Cover half of a drone's underside, the half at negative x. The datum is the body's centre at the lower plate's underside; the nose points to -y.

- M3 threads above the 2 mm plate at (-37, ±91).
- A gimbal driver whose socket block, 22 x 26 mm at (-41, -60), ends 29 mm down and must stay reachable.
- A battery tray just below that level, reaching to x = -49 and y = ±42, on hangers from the plate.
- A rail saddle coming down at x = -26.5 to -2.5, y = -98 to -92.
- An aerial thread of 6.35 mm at (-23, 78).
- Leg holders across both diagonals, 42 mm wide and 9.7 mm deep, with a 10 mm wide ear below.

Thin camera wires need tying up at (-45.5, -85), 8 mm below the cover. Otherwise it only keeps out dust and knocks. 100 a year.

Nothing here carries load, but there are many openings and only 100 covers a year, which would not pay for a mould. Powder-printed PA12 makes them all at no extra cost.

The shell is 1.6 mm thick and 29 mm deep, so that the driver's socket block ends flush in its window, with 0.4 mm of play a side. The floor is open to x = -50 and y = ±43 for the hangers, and again at the nose for the saddle. Notches 43 mm wide and 10 mm deep, with 12 mm slots below, fit over the leg holders. The aerial gets a 7.35 mm hole.

Two 2 mm tabs lie against the plate and take the screws; 6.5 mm holes in the floor below them let screw and key in. The inner edge stops 0.5 mm short of the centre line, for an even seam. A slotted lug under the floor holds a cable tie for the camera's wires.

The nose opening ends at y = -90, 2 mm behind the saddle, so that the floor between the driver's window and the seam can take a knock. With an opening to y = -75, 29 x 32 mm of floor would hang there on a neck of 2.5 mm and a strip of 3.6 mm. A finger's 10 N at the seam, 29 mm out, would put 290 / (6.1 x 1.6² / 6) = 110 MPa on them, and PA12 breaks at about 48 MPa. Now 16.6 mm of floor and the strip hold this piece, at 290 / (20.2 x 1.6² / 6) = 34 MPa. Even if the slender strip gave no help, it would be 41 MPa.

The model, in CadQuery:

```python
"""Left belly. z = 0 is its own underside, 29 mm below the lower plate's underside."""

import cadquery as cq

CLEAR = {2: 2.4, 2.5: 2.9, 3: 3.4}  # clearance holes, ISO 273 medium
PRINT_PLAY = 0.4  # a side, where a sintered piece slips over another
PLATE_T = 2
LOWER_Z = 194
END_POSTS = [(sx * 37, sy * 91) for sy in (-1, 1) for sx in (-1, 1)]
SOCKET_U = 105
SOCKET_EAR = (13.5, 10, 9)
WALL = 1.6
NOSE_Y = 102
POST_D = 8
BELLY_Z, BELLY_PLAN, BELLY_R, SEAM = 165, [(36, NOSE_Y), (78, 56)], 20, 1
TRAY_OPENING, MOUNT_OPENING, SOCKET_NOTCH = (50, 43), (29.5, -99.5, -90), (43, 10)  # the nose opening ends close behind the saddle, as the floor there holds the piece beside the driver's window
LOOM_AT, LOOM_D, LUG_SIZE = (-45.5, -85, 157), 3, (2.5, 8)  # the camera's wires are tied to a lug ahead of their plugs
TIE_W = 2.5
AERIAL_X = 23
AERIAL_Y = 78
SMA_D = 6.35
DRIVER_AT = (-41, -60)
DRIVER_BLOCK = (22, 26)


def block(x0, x1, y0, y1, z0, z1):
    return cq.Workplane("XY", origin=(x0, y0, z0)).box(x1 - x0, y1 - y0, z1 - z0, centered=False)


def both_sides(points):
    return [*points, *[(-x, y) for x, y in reversed(points)]]


height = LOWER_Z - BELLY_Z
bottom = cq.Workplane("XY")
top = cq.Workplane("XY", origin=(0, 0, height))

plan = (
    cq.Workplane("XY")
    .polyline(both_sides([*[(x, -y) for x, y in BELLY_PLAN], *reversed(BELLY_PLAN)]))
    .close()
    .extrude(height)
    .edges("|Z")
    .fillet(BELLY_R)
)
belly = plan.faces(">Z").shell(-WALL).faces("<Z").edges().chamfer(0.8)

posts = END_POSTS[1::2]
pads = (
    cq.Workplane("XY", origin=(0, 0, height))
    .pushPoints(posts)
    .circle(POST_D - 1)
    .extrude(-PLATE_T)
    .intersect(plan)
)
belly = (
    belly.union(pads)
    .copyWorkplane(top)
    .pushPoints(posts)
    .circle(CLEAR[3] / 2)
    .cutBlind(-PLATE_T)
    .copyWorkplane(bottom)
    .pushPoints(posts)
    .circle(6.5 / 2)  # way in for the screw and its driver
    .cutBlind(WALL)
)

belly = (
    belly.cut(block(-NOSE_Y, SEAM / 2, -2 * NOSE_Y, 2 * NOSE_Y, 0, height))
    .cut(block(0, TRAY_OPENING[0], -TRAY_OPENING[1], TRAY_OPENING[1], 0, WALL))
    .cut(block(0, MOUNT_OPENING[0], *MOUNT_OPENING[1:], 0, WALL))
)
for width, depth in (SOCKET_NOTCH, (SOCKET_EAR[1] + 2, height / 2)):  # over the leg sockets
    belly = (
        belly.copyWorkplane(top)
        .polarArray(SOCKET_U, -45, 90, 2)
        .rect(SOCKET_NOTCH[0], width)
        .cutBlind(-depth)
    )
belly = (
    belly.copyWorkplane(bottom)
    .pushPoints([(AERIAL_X, AERIAL_Y)])
    .circle((SMA_D + 1) / 2)
    .cutBlind(WALL)
    .mirror("YZ")
)

window = (
    cq.Workplane("XY", origin=(*DRIVER_AT, 0))
    .rect(*[size + 2 * PRINT_PLAY for size in DRIVER_BLOCK])
    .extrude(WALL)
    .edges("|Z")
    .fillet(3)
)
belly = belly.cut(window)

x, y, z = LOOM_AT[0], LOOM_AT[1], LOOM_AT[2] - BELLY_Z
thick, long = LUG_SIZE
belly = belly.union(block(x, x + thick, y - long / 2, y + long / 2, z - LOOM_D / 2, 0)).cut(
    block(x, x + thick, y - TIE_W / 2 - PRINT_PLAY, y + TIE_W / 2 + PRINT_PLAY, z + LOOM_D / 2, z + LOOM_D / 2 + 1.5)
)

result = belly
```
